- Job: mount a servo motor on the back of a robot's shoulder reducer, in line with it, and keep the reducer's grease in.
- Datum: the reducer's back face, z 0, motor toward +z; mm.
- Reducer: ring Ø142, centring bore Ø78 × 2.3 deep, twelve Ø6.6 holes on Ø130, the first at 15°.
- Arm casting: bore Ø142; its floor takes the far side of this part and has M6 threads in line with those twelve holes. The floor's opening is Ø118.
- Motor: 80 frame, spigot Ø70 × 2.5, four Ø6.6 holes on Ø90 at 45°. Its shaft stands out 35; the reducer's input bore ends 25 below z 0.
- Load: the joint's 433 N m peak passes from reducer to arm through this part.
- 800 a year.

What matters is that the motor's shaft runs true in the reducer. A 2 mm nose fits the reducer's Ø78 bore with 0.02 mm of play, and the Ø70 bore for the motor is turned in the same chucking. The outside, Ø141.8, centres nothing.

Thickness follows from the shaft. Below 10 mm its end would touch the bottom of the input bore. I choose 12, which leaves 2 mm there and gives the motor's M6 screws up to 12 mm of thread.

The joint's torque crosses by friction: 433 / (12 × 0.065) = 555 N at each ring screw, within what an 8 kN clamp holds at 0.12. Aluminium 6061-T6 is enough for that.

In the reducer's side is a face groove from Ø99 to Ø105, 1.5 deep. It squeezes a 2 mm O-ring by a quarter and lies between the two screw circles. The Ø70 bore and the motor's four through threads lie inside that ring, so the motor's flange is set in liquid gasket and its screws in thread lock; the motor's own oil seal closes its shaft. Groove and holes are milled after turning.

The model, in CadQuery:

```python
"""J2 motor adapter."""

import cadquery as cq

MOTOR_SPIGOT, MOTOR_CIRCLE, MOTOR_SCREW, MOTOR_SCREWS = 70, 90, 6, 4
HAT_OUTER, HAT_OUTER_CIRCLE, HAT_OUTER_SCREWS = 142, 130, 12
FREE = 0.1  # play of a rim that centres nothing
SLIP = 0.02  # play of a turned spigot that centres a motor
ADAPTER = 12
ADAPTER_RING = (100, 2)
ADAPTER_SPIGOT, ADAPTER_NOSE = 78, 2  # it centres the adapter, and so the motor, in the reducer's back
CLEARANCE = 6.6
EDGE = 0.4
ADAPTER_GROOVE = (ADAPTER_RING[0] + ADAPTER_RING[1], 3, 1.5)  # mean diameter, width, depth

flange = cq.Workplane("XY").circle(HAT_OUTER / 2 - FREE).extrude(ADAPTER).edges("%CIRCLE").chamfer(EDGE)
nose = (
    cq.Workplane("XY")
    .circle((ADAPTER_SPIGOT - SLIP) / 2)
    .extrude(-ADAPTER_NOSE)
    .faces("<Z")
    .edges()
    .chamfer(EDGE)
)
bore = cq.Workplane("XY", origin=(0, 0, -ADAPTER_NOSE)).circle(MOTOR_SPIGOT / 2).extrude(ADAPTER_NOSE + ADAPTER)

ring_holes = (
    cq.Workplane("XY")
    .polarArray(HAT_OUTER_CIRCLE / 2, 15, 360, HAT_OUTER_SCREWS)
    .circle(CLEARANCE / 2)
    .extrude(ADAPTER)
)
motor_holes = (
    cq.Workplane("XY")
    .polarArray(MOTOR_CIRCLE / 2, 45, 360, MOTOR_SCREWS)
    .circle(MOTOR_SCREW / 2)
    .extrude(ADAPTER)
)

mean, wide, deep = ADAPTER_GROOVE
groove = cq.Workplane("XY").circle((mean + wide) / 2).circle((mean - wide) / 2).extrude(deep)

result = (
    flange.union(nose)
    .cut(bore)
    .edges("%CIRCLE")
    .edges(cq.selectors.RadiusNthSelector(0))
    .chamfer(EDGE)
    .cut(groove)
    .cut(ring_holes)
    .cut(motor_holes)
)
```
